- Holds the linear scale that shows a boring mill's table position to 0.01 mm.
- Datum: the top of five milled seats on the saddle (height 0) and the low shoulder behind them (depth 0, forward positive). The seats are 22 mm wide and at least 32 deep, with their middles at 60, ±580 and ±1,240 mm from the machine's middle.
- The scale is 2,550 long, 28 high and 18 thick. Its back must stand 10 mm forward, its middle 70 mm up.
- The scale's M4 screws enter 62 mm up, at ±421 and ±1,263 mm, from the front.
- Moving parts of the table pass 3 mm behind the shoulder's plane and 116 mm above the seats.
- The table's sliding covers pass along the bar too. Their back panels leave 89 mm above the seats, and their skirts hang 32 mm forward, down to 35 mm above the seats.
- The reading head runs under the scale, down to 39 mm above the seats.
- The scale must be set straight from the front before a cover closes the space.
- Load: the scale's 2.3 kg. Oil mist, some chips. One for each of 20 machines a year.

The table leaves only 3 mm behind the bar, so everything must grow forward. An angle does this: an upright 10 mm thick and 85 high carries the scale, and a foot 32 deep and 18 high lies on the seats. The upright ends 4 mm under the covers' back panels.

The foot takes five M8 screws from above, one at each seat. Their heads end 26 mm up, which leaves 13 mm under the reading head.

Four M4 holes are tapped 8 mm deep into the upright. They stay blind, so no screw can reach the moving parts behind.

The bar is 2,560 mm long, 5 mm more than the scale at each end. I saw it from C45 flat bar and relieve it before milling, because a long section milled to an angle would otherwise bow. Only the scale's face is ground. It gives the scale a true seat, and the dial gauge a clean face.

CAD program (OpenSCAD, mm):

```openscad
// Scale bar. The X scale is clocked on its ground face from the front, before the cover goes on.
// The origin is the machine's: the seats lie at z = 630 and the shoulder at y = -518, and forward is -y.

$fn = 96;
eps = 0.01;

SIDES = [-1, 1];
APRON_BOSSES = [for (s = SIDES, x = [580, 1240, 1700, 2300]) s * x];

// an angle carries the X scale, on five seats that are milled with the ways
SCALE_BAR_HALF = 1280;
SCALE_BAR_Y = [-528, -518];
SCALE_BAR_Z = [630, 715];
SCALE_POST_X = 60;
SCALE_FOOT_Y = [-550, SCALE_BAR_Y[1]];
SCALE_FOOT_Z = [SCALE_BAR_Z[0], 648];
TABLE_Z = 746;  // underside of the table

SCALE_T = 18;
SCALE_REACH_X = 46;
SCALE_HALF = 1275;
SCALE_Z = TABLE_Z - SCALE_REACH_X;

// M4 x 20 screws hold the scale, with their heads sunk 4 into it
SCALE_SCREW_D = 4;
SCALE_SCREW_LONG = 20;
SCALE_SCREW_GRIP = SCALE_T - 4;
SCALE_SCREW_Z = SCALE_Z - 8;
SCALE_SCREW_END = SCALE_HALF - 12;
SCALE_SCREW_X = [for (s = SIDES, x = [SCALE_SCREW_END, SCALE_SCREW_END / 3]) s * x];
SCALE_TAP_DEPTH = SCALE_SCREW_LONG + SCALE_SCREW_D / 2 - SCALE_SCREW_GRIP;

// M8 screws hold the foot
SCALE_BAR_CLEARANCE = 9;
SCALE_BAR_SCREW_X = [SCALE_POST_X, for (x = APRON_BOSSES) if (abs(x) < SCALE_BAR_HALF) x];
SCALE_BAR_SCREW_Y = SCALE_FOOT_Y[0] + 11;


function both(half) = [-half, half];
function length(span) = span[1] - span[0];

module block(x, y, z) {
    translate([x[0], y[0], z[0]])
        cube([length(x), length(y), length(z)]);
}

module foot_holes() {
    for (x = SCALE_BAR_SCREW_X)
        translate([x, SCALE_BAR_SCREW_Y, SCALE_FOOT_Z[0] - eps])
            cylinder(d = SCALE_BAR_CLEARANCE, h = length(SCALE_FOOT_Z) + 2 * eps);
}

module scale_taps() {
    for (x = SCALE_SCREW_X)
        translate([x, SCALE_BAR_Y[0] - eps, SCALE_SCREW_Z])
            rotate([-90, 0, 0])
                cylinder(d = SCALE_SCREW_D, h = SCALE_TAP_DEPTH + eps);
}

module bar() {
    difference() {
        union() {
            block(both(SCALE_BAR_HALF), SCALE_BAR_Y, SCALE_BAR_Z);
            block(both(SCALE_BAR_HALF), SCALE_FOOT_Y, SCALE_FOOT_Z);
        }
        foot_holes();
        scale_taps();
    }
}

bar();
```
